This pin carries one arm of a scraper blade; a crawler has four, so 400 a year. Datum is the middle of the arm's boss.

The boss holds a bronze bush, 30 mm bore and 76 mm long. On each side stands a 12 mm frame ear, also bored 30 mm, starting 39 mm from the middle. A 6 mm keeper plate is bolted to the outer face of one ear, with its straight edge 9.3 mm from the pin's axis. It must stop the pin from sliding and from turning.

The arm swings through 37 degrees. With the blade on the ground, a blow at its middle puts 45 kN across the pin before the relief valve opens; a steady push on a blade's corner gives 21 kN. The joint sits in wet manure and is greased from outside through an M10 × 1 nipple with 7 mm of thread.

With ear centres 90 mm apart and the load spread along the bush, 45 kN bends the pin with 45 × 13 = 585 N m. On a 30 mm pin with a grease bore that is about 228 MPa. Mild steel would have no margin, so the pin is 42CrMo4, turned, hardened and ground; the hard surface also resists grit.

It is ground to 29.75 mm. The 0.25 mm of play lets it enter two ears and a bush that are never perfectly in line.

A slot 6.4 mm wide, cut to 9 mm from the axis, takes the keeper's edge. One flat therefore locks the pin both ways, with no head or cross pin. The pin runs 16 mm past that ear, which leaves a full collar outside the slot and room for the nipple's thread. At the other end it stands out 2 mm.

A 9 mm bore leads grease to a 4 mm cross hole at the middle of the bush.

CAD program (CadQuery, mm):

```python
"""Pivot pin."""

import cadquery as cq

PLATE = 12
GREASE_WAY = 9
BOSS_HALF = 38
PIVOT_D = 30
PIN_PLAY = 0.25
SIDE_PLAY = 1
PIN_NOSE = 16
KEEPER_T = 6
KEEPER_EDGE = 9

d = PIVOT_D
half = BOSS_HALF
pin_span = half + SIDE_PLAY + PLATE
r, end = (d - PIN_PLAY) / 2, pin_span + PIN_NOSE

pin = (
    cq.Workplane("XY", origin=(0, 0, -pin_span - 2))
    .circle(r)
    .extrude(end + pin_span + 2)
    .faces("<Z")
    .edges()
    .chamfer(1.5)
    .faces(">Z")
    .edges()
    .chamfer(1)
    .faces(">Z")
    .workplane(origin=(0, 0, end))
    .cboreHole(GREASE_WAY, 10, 10, depth=end + 6)
)

keeper_slot = (
    cq.Workplane("XY")
    .box(d - KEEPER_EDGE, 2 * d, KEEPER_T + 0.4, centered=(False, True, False))
    .translate((KEEPER_EDGE, 0, pin_span))
)
grease_way = cq.Workplane("YZ").circle(4 / 2).extrude(d)  # grease way

result = pin.cut(keeper_slot).cut(grease_way)
```
